An underwater robot hangs from a crossbar over its sheet tower. One upright at each end joins the bar to the tower.

Measured from the tower's flat top, on the robot's centre plane:
- Bar: stainless tube, 20 mm outside and 16 mm bore, axis 39 mm up, ends 57 mm out on each side.
- Tower: 2.5 mm stainless sheet. It is flat to 40 mm out, then slopes down at 30° to about 100 mm out. Its rear edge lies 13 mm behind the bar's axis; behind the uprights' feet the sheet does not end there, but turns up by 60° into a flare 11 mm long.
- Load: 400 N at the middle of the bar, 34 mm above its axis, either upward or straight aft. The two uprights share it.
- The bar must fill and drain freely.
- It works in chlorinated water and is handled wet.
- 40 a year.

The aft pull decides the shape. Each upright takes 200 N, and the load sits 80 mm above the bend at its foot. I stand the sheet edge-on to that pull: 26 mm wide and 2.5 mm thick, it carries 200 x 80 / 282 = 57 MPa, well under the 205 MPa yield of 316. The thickness equals the tower's, which suits the weld between them.

It is laser-cut with one bend. The web stands against the bar's end, and the foot turns outward by 60° to lie flat on the 30° slope. The foot's flat is 24 mm long, so the weld spreads the pull over the tower's sheet.

The top is rounded and leaves at least 3 mm round the bar for its weld. Two 6 mm holes, 5 mm above and 5 mm below the bar's axis, reach the top and bottom of its bore: water runs in and out through the lower one, and air through the upper. A single hole on the axis would open the tube, but not drain it: with the bar level, water would stay 5 mm deep below the hole, about 6 ml, and as much air would stay above it when the bar fills.

Edges left sharp by the laser would cut wet hands. They are broken by about 0.3 mm, in the tumbler, before the upright is welded; the model leaves this break out.

The model, in build123d:

```python
"""Upright, from the bar's axis at the bar's end: x aft, y outward, z up. TOWER_Z and LIFT_Z are heights over the floor."""

from math import radians, tan
from build123d import *

AFT = (1, 0, 0)
TOWER_Z = 327
TOWER_CROWN = 40
TOWER_SLOPE = 30
TOWER_SHEET = 2.5
LIFT_Z = 366
LIFT_HALF = 57
LIFT_DRAIN, LIFT_DRAIN_RISE = 6, 5  # two holes, so far above and below the axis, reach the top and bottom of the bar's bore
UPRIGHT_WIDTH, UPRIGHT_FOOT, UPRIGHT_SHEET = 26, 24, TOWER_SHEET


def outline(points, plane=Plane.XY):
    """A flat outline with its corner radii."""
    with BuildSketch(plane) as flat:
        Polygon(*[p[:2] for p in points], align=None)
        for x, y, radius in (p for p in points if len(p) > 2):
            fillet(flat.vertices().sort_by_distance((x, y, 0))[0], radius)
    return flat.sketch


def rod(d, low, high, at=(0, 0), mode=Mode.ADD):
    with Locations((*at, low)):
        Cylinder(d / 2, high - low, align=(Align.CENTER, Align.CENTER, Align.MIN), mode=mode)


def panel(plane, points, thickness):
    """A flat stretch of sheet that lies on plane."""
    extrude(outline(points, plane), thickness, dir=plane.z_dir)


def oblong(xs, ys):
    return [(xs[0], ys[0]), (xs[1], ys[0]), (xs[1], ys[1]), (xs[0], ys[1])]


def rounded(points, radius, corners=(0, 1, 2, 3)):
    return [(*p, radius) if k in corners else p for k, p in enumerate(points)]


def pierce(plane, spots, d, thickness):
    for spot in spots:
        with Locations(plane):
            rod(d, -0.1, thickness + 0.1, spot, Mode.SUBTRACT)


def fold(plane, reach, span, angle, radius, thickness):
    """Bends the sheet on plane at y = reach, up if angle is positive. Gives the plane of the next panel."""
    way = plane.x_dir if angle > 0 else -plane.x_dir
    centre = plane.from_local_coords((0, reach, thickness + radius if angle > 0 else -radius))
    edge = plane.from_local_coords((0, reach, 0))
    revolve(outline(oblong(span, (0, thickness)), Plane(edge, plane.x_dir, -plane.y_dir)), Axis(centre, way), abs(angle))
    turn = Axis((0, 0, 0), way)
    return Plane(centre + (edge - centre).rotate(turn, abs(angle)), plane.x_dir, plane.z_dir.rotate(turn, abs(angle)))


def setback(angle, radius, thickness):
    return (radius + thickness) * tan(radians(angle / 2))


t, half = UPRIGHT_SHEET, UPRIGHT_WIDTH / 2
reach = LIFT_Z - TOWER_Z + (LIFT_HALF - TOWER_CROWN) * tan(radians(TOWER_SLOPE)) - setback(90 - TOWER_SLOPE, t, t)
web = Plane((0, 0, 0), AFT, (0, 1, 0))
with BuildPart() as upright:  # its cut edges are broken by about 0.3 in the tumbler, which is not drawn
    panel(web, rounded(oblong((-half, half), (-half - 1, reach)), half - 1, (0, 1)), t)
    pierce(web, [(0, -LIFT_DRAIN_RISE), (0, LIFT_DRAIN_RISE)], LIFT_DRAIN, t)
    foot = fold(web, reach, (-half, half), 90 - TOWER_SLOPE, t, t)
    panel(foot, rounded(oblong((-half, half), (0, UPRIGHT_FOOT)), 4, (2, 3)), t)

result = upright.part
```
